Please design the filler for a hydraulic tank that sits under a truck's closed plastic cowl. Oil must go in, and the level must be read, through the cowl's service hatch alone.

The datum is the middle of the filler hole in the tank's flat steel lid. The hole is a slot, 51 long and 35 wide, with its length toward the hatch. The hatch opening is 330 in diameter. Its centre lies 250 toward the rear and 75 to the side, 210 above the lid. The bought cap pushes into a 41 mm bore, stands 24 out and is 58 across. It carries a straight dipstick 330 long, which must come out through the opening. We build 40 trucks a year.

The hole lies 261 mm from the hatch's centre and the opening's radius is 165, so an upright neck would end under closed cowl. I lean it 45° toward the rear. With 185 mm along its axis, the mouth comes 131 back and 131 up, which puts it 141 from the hatch's centre, inside the opening. Further along the same line the axis passes nearer the middle, so cap and dipstick draw out straight.

The neck is a length of steel tube, 50.8 x 4.76, whose 41.3 bore suits the cap as it comes. One end is sawn square and the other mitred at 45°, to stand flat on the lid round the slot and be welded oil-tight. S355 welds readily to the lid. Two saw cuts make the whole part, with no bend and no joint.

The model, in build123d:

```python
"""Filler neck."""

from functools import cache
from build123d import *

NECK = (50.8, 4.763)
NECK_L = 185
NECK_LEAN = 45
CUT = Mode.SUBTRACT


def sleeve(d, bore, length, edge=0.5):
    """A turned ring along Z with broken edges; with edge=0, a sawn tube."""
    with BuildPart() as part:
        with BuildSketch():
            Circle(d / 2)
            Circle(bore / 2, mode=CUT)
        extrude(amount=length)
        if edge:
            chamfer(part.edges().filter_by(GeomType.CIRCLE), edge)
    return part.part


@cache
def make_filler_neck():
    """Along Z from the middle of its mitred foot."""
    with BuildPart() as neck:
        add(sleeve(NECK[0], NECK[0] - 2 * NECK[1], NECK_L + NECK[0], 0).moved(Pos(0, 0, -NECK[0])))
        split(bisect_by=Plane.XY.rotated((0, NECK_LEAN, 0)))
    return neck.part


result = make_filler_neck()
```
